Last gear of a robot vacuum's wheel drive: it must turn the wheel's axle 3.75 times slower than the pinion that drives it.

Heights are along the axle from the gearbox datum, outward positive.

- Pinion: PA6, 12 teeth, module 0.7, 20°, profile shift +0.3, 19.95 mm away, from 11.8 to 18.1. A larger wheel on the same pin comes within 7.6 mm of the axle's centre between 7.8 and 11.8.
- Axle: steel, 3.96 mm, knurled from 9 to 17, pushed in from the outer side.
- Bushes, 8 mm outside diameter: end faces at 7 and 18.3. The gear must also keep the axle from sliding between them.
- Gearbox wall: 17.1 mm from the axle's centre.

Torque is 0.15 N m at 90 rpm, 0.5 N m at a stall. Backlash: 0.09 mm. Two per robot, 120,000 a year.

Forty-five teeth at module 0.7 give the ratio and, with a shift of −0.3, the centre distance. The tip diameter is 32.5 mm, which clears the wall by almost 0.9 mm. Acetal runs well against the nylon pinion and keeps its size in damp air.

The teeth are 5.5 mm wide, from 12.3 to 17.8, so they pass over the neighbouring wheel with 0.5 mm to spare. Below them only an 8 mm hub goes on down, well inside the 7.6 mm limit.

That hub makes the bore 11 mm long and covers the whole knurl. At a stall the joint carries 0.5 / 0.00198 = 253 N over π × 3.96 × 8 = 100 mm², or 2.5 MPa. The bore is 3.9 mm, a press fit, chamfered where the axle enters.

The hub ends 0.15 mm short of each bush and so locates the axle. A 2.2 mm web joins hub and rim.

The part in build123d (millimetres):

```python
"""Axle gear."""

import math
from build123d import *

DRAFT = 1
LIGHT_DRAFT = 0.6  # ribs, bosses and deep pockets
COARSE = 0.7
SHIFT = 0.3
BACKLASH = 0.09
WHEEL_TEETH = (48, 48, 45)
CASE_DEPTH = 18.3
GEAR_Z, GEAR_W = (3.3, 7.8, 12.3), (4, 4, 5.5)  # the three large wheels
LEAD_IN = 0.4
AXLE_D = 3.96


def tan(degrees):
    return math.tan(math.radians(degrees))


def polar(radius, degrees):
    return radius * math.cos(math.radians(degrees)), radius * math.sin(math.radians(degrees))


def discs(d, *points):
    return [Face(Wire.make_circle(d / 2, Plane((x, y, 0)))) for x, y in points or [(0, 0)]]


def merged(faces, less=()):
    with BuildSketch() as sketch:
        add(faces)
        if less:
            add(less, mode=Mode.SUBTRACT)
    return list(sketch.faces())


def prisms(faces, z0, z1, draft=0, plane=Plane.XY):
    """Outlines drawn out from z0 to z1 over the plane; the draft narrows them on the way."""
    solids = []
    for face in faces if isinstance(faces, list) else [faces]:
        solid = Solid.extrude(face.moved(Pos(0, 0, z0)), (0, 0, z1 - z0))
        if draft:
            walls = [f for f in solid.faces() if abs(f.normal_at().Z) < 0.5]
            solid = solid.draft(walls, Plane((0, 0, z0), z_dir=(0, 0, z1 - z0)), draft)
        solids.append(solid.moved(plane.location))
    return solids


def pad(faces, z0, z1, draft=0, plane=Plane.XY):
    add(prisms(faces, z0, z1, draft, plane))


def pocket(faces, z0, z1, draft=0, plane=Plane.XY):
    add(prisms(faces, z0, z1, draft, plane), mode=Mode.SUBTRACT)


def lead_in(d, points, z, way, size=LEAD_IN):
    """A chamfer on the mouths of holes that enter at z and run that way."""
    add([Solid.make_cone(d / 2 + size, d / 2 - 0.1, size + 0.1, Plane((x, y, z), z_dir=(0, 0, way))) for x, y in points], mode=Mode.SUBTRACT)


def gear_outline(module, teeth, shift):
    """Involute teeth of 20 degrees; one tooth points along +x."""
    pitch = module * teeth / 2
    base, tip, root = pitch * math.cos(math.radians(20)), pitch + module * (1 + shift), pitch - module * (1.25 - shift)
    half = (module * (math.pi / 2 + 2 * shift * tan(20)) - BACKLASH / 2) / (2 * pitch) + tan(20) - math.radians(20)
    start = max(base, root)
    flank = [(r, math.degrees(half - math.tan(math.acos(base / r)) + math.acos(base / r))) for r in (start, (start + tip) / 2, tip)]
    edges, step = [], 360 / teeth
    for k in range(teeth):
        rising, falling = ([polar(r, k * step + way * a) for r, a in flank] for way in (-1, 1))
        gap = [falling[0], polar(start, (k + 1) * step - flank[0][1])]
        if root < base:
            gap[1:1] = [polar(root, k * step + flank[0][1]), polar(root, (k + 1) * step - flank[0][1])]
        edges += [Edge.make_three_point_arc(*rising), Edge.make_line(rising[2], falling[2]), Edge.make_three_point_arc(*falling[::-1])]
        edges += [Edge.make_line(a, b) for a, b in zip(gap, gap[1:])]
    return Face(Wire(edges))


z0, z1 = GEAR_Z[2], GEAR_Z[2] + GEAR_W[2]
with BuildPart() as gear:
    pad(gear_outline(COARSE, WHEEL_TEETH[2], -SHIFT), z0, z1)
    pocket(merged(discs(25), discs(8)), z0, z1 - 2.2, DRAFT)
    pad(discs(8), z0, 7.15, LIGHT_DRAFT)
    pad(discs(7), z1, CASE_DEPTH - 0.15)
    pocket(discs(AXLE_D - 0.06), 7, CASE_DEPTH)
    lead_in(AXLE_D - 0.06, [(0, 0)], CASE_DEPTH - 0.15, -1)

result = gear.part
```
